- Job: holds one end of each of two toothed belts on the carriage of a printer. One clamp sits on each end of the carriage: two a year.
- Datum: the carriage's end face, y = 0 and outward; x across, z up from the clamp screws, which are two M3 at x = ±6.
- Belts: GT2, 2 mm pitch, 9 mm wide, 1.34 mm thick over the teeth. Their middles run at z = ±8, one at each side.
- Each belt goes on to a 22 mm idler centred on x = 0, and must leave parallel to the beam so that its tension doesn't change with travel.
- Pull: up to 83 N a belt.
- At the end of travel the clamp enters a tube 44 mm square inside. An idler starts 38 mm beyond the carriage's face.
- Belts must be changeable with hand tools, and a slack end must stay in.
- Up to 50 °C.

Belts leave parallel if the clamp is as wide as the idler, so it is 22 mm wide. It is 18.5 mm deep, which stays clear of the idler in the tube.

Each belt end comes round a 5 mm corner and is folded back on itself, so its own teeth lock together. The fold goes edgewise into a slot, its loop over a 4.4 mm post. The slot is 2.1 mm for a 2.26 mm fold, and the pocket 6.9 mm for a 7.08 mm loop. That squeeze keeps a slack end in. Under pull, the loop wedges in the pocket's neck and relieves the post.

The slots are 9.4 mm deep, one open at the top and one at the bottom, which centres the belts on z = ±8. The 6.6 mm web between them carries the posts and the two screw holes.

Slots this shape are awkward to mill but easy to print. It is solid ABS, with the slots upright; the web bridges over the lower one.

The model, in build123d:

```python
"""Belt clamp. As wide as an idler, so that the belts leave it parallel to the beam, along y. It sits on the carriage at y = 0.

The posts stand on the web. Slot and pocket squeeze the belt, so a slack end stays in, and a taut loop wedges in the
pocket's neck, which takes the pull off the post."""

import math
from build123d import *

ON = (Align.CENTER, Align.CENTER, Align.MIN)
LEAD_IN = 0.4
M3_CLEAR = 3.4
IDLER_D = 22
IDLER_W = 7
STACK_WASHER_T = 2
LEVEL_STEP = 2 * IDLER_W + STACK_WASHER_T
CLAMP_SLOT_W, CLAMP_SLOT_Y, CLAMP_SLOT_DEEP, CLAMP_R = 2.1, 7.6, 9.4, 5  # the fold is 2.26 thick
CLAMP_W, CLAMP_L, CLAMP_H, CLAMP_WEB = IDLER_D, 18.5, LEVEL_STEP + CLAMP_SLOT_DEEP, LEVEL_STEP - CLAMP_SLOT_DEEP
POST_D, POST_X, LOOP_D, NECK_R = 4.4, 5.6, 6.9, 1.5  # the loop round the post is 7.08 across
CLAMP_SCREWS = 12


def rounded(corners):
    """An outline through corners (x, y, radius)."""
    with BuildSketch() as outline:
        Polygon(*[corner[:2] for corner in corners], align=None)
        for radius in sorted({corner[2] for corner in corners} - {0}):
            spots = [corner[:2] for corner in corners if corner[2] == radius]
            fillet([v for v in outline.vertices() if any(math.dist(spot, (v.X, v.Y)) < 1e-4 for spot in spots)], radius)
    return outline.sketch


def clamp_slot():
    """The way of one folded belt end: round a corner and along a slot to the pocket for its loop."""
    wall, lobe, edge = CLAMP_SLOT_Y - CLAMP_SLOT_W / 2, CLAMP_SLOT_Y + CLAMP_SLOT_W / 2, -CLAMP_W / 2
    with BuildSketch() as slot:
        add(rounded([(POST_X, wall, 0), (POST_X, lobe, 0), (edge, lobe, CLAMP_R), (edge, CLAMP_L, 0), (edge - 1, CLAMP_L, 0), (edge - 1, wall, 0)]))
        with Locations((POST_X, CLAMP_SLOT_Y)):
            Circle(LOOP_D / 2)
        fillet([v for v in slot.vertices() if 0 < v.X < POST_X], NECK_R)
    return slot.sketch


CLAMP_LEVELS = [Pos(Z=CLAMP_WEB / 2), Rot(Y=180) * Pos(Z=CLAMP_WEB / 2)]  # the lower slot opens the other way

with BuildPart() as post:
    Cylinder(POST_D / 2, CLAMP_SLOT_DEEP, align=ON)
    chamfer(post.edges().group_by(Axis.Z)[-1], LEAD_IN)
with BuildPart() as clamp:
    Box(CLAMP_W, CLAMP_L, CLAMP_H, align=(Align.CENTER, Align.MIN, Align.CENTER))
    for level in CLAMP_LEVELS:
        extrude(level * clamp_slot(), amount=CLAMP_SLOT_DEEP, mode=Mode.SUBTRACT)
        with Locations(level * Pos(POST_X, CLAMP_SLOT_Y)):
            add(post.part)
    with Locations(Plane.XZ), GridLocations(CLAMP_SCREWS, 1, 2, 1):
        Hole(M3_CLEAR / 2)

result = clamp.part
```
